Background: in a folding corkscrew, one part must hold both the knife and the worm, open and folded, by pressing on their tangs. It lies in a 2.05 mm gap between steel plates. Coordinates are x from the tail, y from the back.
- Fixed on two 2.9 mm rivets: (48, −5.8) and (105, −5)
- Knife pivot (6, −5.1): its flat rests at y −8.6, and lifts the part 0.8 mm in turning. The open knife's shoulder, at x 2.5, needs a stop for 140 N
- Worm pivot (77.5, −14.2): its flat rests at y −11.06, and lifts the part 0.7 mm
- Press on each: 50 to 90 N
- The lever rivet, 3.6 mm, crosses at (105.5, −11.5) and must not load this part
- The open lever's end, from (113.0, −7.4) to (113.5, −6.5), needs a stop for 285 N
- 200,000 a year; dishwasher

Two tangs and two fixed rivets suggest one flat spring with an arm at each end of a slender spine. I blank it from 2 mm 420 stainless while soft, then harden it to 48 HRC and passivate it.

Long arms keep the strain low: 35 mm to the knife and 21.5 mm to the worm. The shape is blanked relaxed, so the arms reach 2 mm and 1.1 mm into the places of the tangs. The spine flexes between the rivets and gives about half of that. I estimate 60 to 75 N on the tangs and about 950 MPa at the arms' roots at full lift, still to be tested; the yield is about 1,350.

The knife arm's end is square, as the stop for the shoulder. The head ends in a nose that meets the open lever squarely.

The head rocks toward the tail as the arms bend. The lever rivet therefore gets a slot, 4 wide and 4.5 long, drawn out toward the head.

CAD program (FreeCAD, mm):

```python
"""Back spring."""

import math

import FreeCAD as App
import Part
from FreeCAD import Vector

KNIFE_PIVOT = (6, -5.1)
WORM_PIVOT = (77.5, -14.2)
LEVER_PIVOT = (105.5, -11.5)
SPRING_RIVETS = [(48, -5.8), (105, -5)]
PIVOT_HOLE = 3
LEVER_OPEN = -28.5
WEB_Y = 7.2
WEB_FROM = 4.6
LEVER_PLACE = App.Placement(Vector(*LEVER_PIVOT, 0), App.Rotation(Vector(0, 0, 1), LEVER_OPEN))
CLEAR_HOLE = 4
TANG, SHOULDER = 3.5, 3.5  # from the pivot to the tang's flats and to its stop
WIRE = 3.2
SHANK_W = 1.96 * WIRE
TANG_L = SHANK_W / 2
SPRING_T, SPRING_BACK, STOP_PLAY = 2, -1.7, 0.1
KNIFE_ROOT, WORM_ROOT = 41, 99  # where each arm starts to bend
KNIFE_STOP, KNIFE_SEAT, WORM_SEAT = KNIFE_PIVOT[0] - SHOULDER + STOP_PLAY, KNIFE_PIVOT[1] - TANG, WORM_PIVOT[1] + TANG_L
KNIFE_ARM = [(17, -7.9, 20), (11, KNIFE_SEAT, 20), (KNIFE_STOP, KNIFE_SEAT, 0.7), (KNIFE_STOP, -11.1, 0.5), (12.5, -11.3, 12), (18, -10.7, 20)]
WORM_ARM = [(82, -8.6, 20), (73.5, -8.6, 0.7), (73.5, WORM_SEAT, 0.7), (82, WORM_SEAT, 20)]
KNIFE_PRELOAD, WORM_PRELOAD = 2, 1.1  # the spine gives about half of it, which leaves some 65 N on each tang
HEAD_ROCK = 0.5  # the head rocks toward the tail as the arms bend; a slot keeps it off the lever's rivet, which bears on the liners alone
NOSE = [tuple(LEVER_PLACE.multVec(Vector(WEB_FROM, WEB_Y + y, 0)))[:2] for y in (-1.6, 1.2)]
SPRING = [(44.5, SPRING_BACK, 2), (43.5, -7.6, 4),
          *[(x, y + KNIFE_PRELOAD * (x - KNIFE_ROOT) / (KNIFE_PIVOT[0] - KNIFE_ROOT), r) for x, y, r in KNIFE_ARM], (KNIFE_ROOT, -11.2, 30),
          (49, -10.5, 6), (55, -6.6, 12), (75, -5.5, 40), (WORM_ROOT + 2, -5.9, 1.2), (WORM_ROOT + 2, -8.35, 1.2),  # spine
          *[(x, y - WORM_PRELOAD * (x - WORM_ROOT) / (WORM_PIVOT[0] - WORM_ROOT), r) for x, y, r in WORM_ARM],
          (100.5, -11.7, 3), (102.5, -16, 2), (111, -16, 4), (*NOSE[0], 0.7), (*NOSE[1], 1), (108.4, SPRING_BACK, 1)]  # head


def profile(corners):
    """A closed outline from corners (x, y, radius)."""
    points = [Vector(x, y, 0) for x, y, _ in corners]
    arcs = []
    for i, (_, _, radius) in enumerate(corners):
        corner = points[i]
        back = (points[i - 1] - corner).normalize()
        ahead = (points[(i + 1) % len(points)] - corner).normalize()
        half = back.getAngle(ahead) / 2
        trim = radius / math.tan(half)
        middle = (back + ahead).normalize() * (radius / math.sin(half) - radius)
        arcs.append((corner + back * trim, corner + middle, corner + ahead * trim))
    edges = []
    for i, arc in enumerate(arcs):
        edges.append(Part.LineSegment(arcs[i - 1][2], arc[0]).toShape())
        edges.append(Part.Arc(*arc).toShape())
    return Part.Wire(edges)


def slot(x, y, travel, diameter):
    """A closed slot outline from the centre of its left end."""
    r = diameter / 2
    return Part.Wire([
        Part.LineSegment(Vector(x, y - r, 0), Vector(x + travel, y - r, 0)).toShape(),
        Part.Arc(Vector(x + travel, y - r, 0), Vector(x + travel + r, y, 0), Vector(x + travel, y + r, 0)).toShape(),
        Part.LineSegment(Vector(x + travel, y + r, 0), Vector(x, y + r, 0)).toShape(),
        Part.Arc(Vector(x, y + r, 0), Vector(x - r, y, 0), Vector(x, y - r, 0)).toShape(),
    ])


spring = Part.Face(profile(SPRING)).extrude(Vector(0, 0, SPRING_T))
spring.translate(Vector(0, 0, -SPRING_T / 2))
for x, y in SPRING_RIVETS:
    spring = spring.cut(Part.makeCylinder(PIVOT_HOLE / 2, 2 * SPRING_T, Vector(x, y, -SPRING_T)))
lever_slot = Part.Face(slot(*LEVER_PIVOT, HEAD_ROCK, CLEAR_HOLE)).extrude(Vector(0, 0, 2 * SPRING_T))
lever_slot.translate(Vector(0, 0, -SPRING_T))
spring = spring.cut(lever_slot)

result = spring
Part.show(result)
```
